- Closes a drive housing from below, anchors its return band and stops the nut column going down.
- Datum: the screw's axis; z = 0 is the column's lower end in mid travel on the level housings.
- Housing: oval, 26 x 19.5 mm, with an eight-sided room 22 x 16 mm inside. Its end is square to the axis at z = 0 on two drives. On the third it slopes at 25°, rising outward, and crosses the axis at z = 5.
- Column: goes down 3.57 mm on the level drives, 2.07 mm on the sloped one. A lever up to 10 mm wide comes in from the stage side and moves with it.
- Band: O-ring 30 x 2 mm, doubled, on two hooks at z = 17, its runs 12.6 mm apart. It must stay stretched at every position and pulls with up to 32 N.
- Dry indoor use.
- Yearly: 400 level, 200 sloped.

The band can do two jobs: pull the column down and hold the foot up. So the foot needs no screw, only a spigot. That stands 2.6 mm into the housing's room with 0.25 mm of play all round.

The band passes under a bar 10.9 mm wide whose lower edge is at z = −10.65, rounded 1.65 mm so that it doesn't cut the rubber. The doubled path is then about 151 mm against the ring's own 100 mm. Over 3.57 mm each way it stays stretched by 36 to 64%.

The pocket's floor lies 0.25 mm deeper than the column's travel and acts as the stop. An 11.6 mm wide opening lets the lever in.

I print it in PLA, sole down, 15 mm below the datum; the bar simply bridges its channel. One shape serves all three drives: only the plane that cuts its top, and the pocket's depth, change for the sloped housing.

The model, in OpenSCAD:

```openscad
// Foot. Closes a housing from below: its bar anchors the band and stops the column going down.

$fn = 96;

LEG_H = 60;
LEVER = 34;
LEVER_W = 10;
STAGE_TRAVEL = 6;  // each way
STAGE_GIVE = 1.05;  // the hinges give, so a nut goes further than its lever's ratio asks
NUT_TRAVEL = STAGE_TRAVEL * LEVER / LEG_H * STAGE_GIVE;
HOUSING_W = 26;
HOUSING_D = 19.5;
ROOM = [[5, -8], [11, -3], [11, 3], [5, 8]];
OVERRUN = 0.25;  // from the end of a column's travel to its stop
// as stretched
BAND_CORD = 1.7;
BAND_X = 6.3;
BAND_R = 2.5;
BAND_Z = -11.5;
FOOT_H = 15;

depth = NUT_TRAVEL + OVERRUN;
bar_z = BAND_Z + BAND_CORD / 2;
eps = 0.01;

// A whole outline from its right half.
function mirrored(points) = concat(
    points,
    [for (i = [len(points) - 1 : -1 : 0]) [-points[i].x, points[i].y]]
);

// The housing's room, drawn in by an inset and raised from z.
module room(inset, z, height) {
    translate([0, 0, z])
        linear_extrude(height)
            offset(delta = -inset)
                polygon(mirrored(ROOM));
}

module pocket() {
    room(1.45, -depth, depth + FOOT_H);
    translate([-(LEVER_W + 1.6) / 2, -HOUSING_D, -depth])
        cube([LEVER_W + 1.6, HOUSING_D, depth + FOOT_H]);
}

module bar() {
    w = 2 * BAND_X - BAND_CORD;
    r = BAND_R - BAND_CORD / 2;
    rotate([90, 0, 0])
        linear_extrude(7.6 + 2 * eps, center = true)
            hull() {
                for (side = [-1, 1])
                    translate([side * (w / 2 - r), bar_z + r])
                        circle(r);
                translate([-w / 2, bar_z + r])
                    square([w, FOOT_H + 2 * eps - bar_z - r]);
            }
}

module channel() {
    difference() {
        cube([16, 7.6, 2 * FOOT_H + 2 * eps], center = true);
        bar();
    }
}

difference() {
    union() {
        translate([0, 0, -FOOT_H])
            linear_extrude(FOOT_H)
                hull()
                    for (side = [-1, 1])
                        translate([side * (HOUSING_W - HOUSING_D) / 2, 0])
                            circle(d = HOUSING_D);
        room(0.25, -eps, 2.6 + eps);
    }
    pocket();
    channel();
}
```
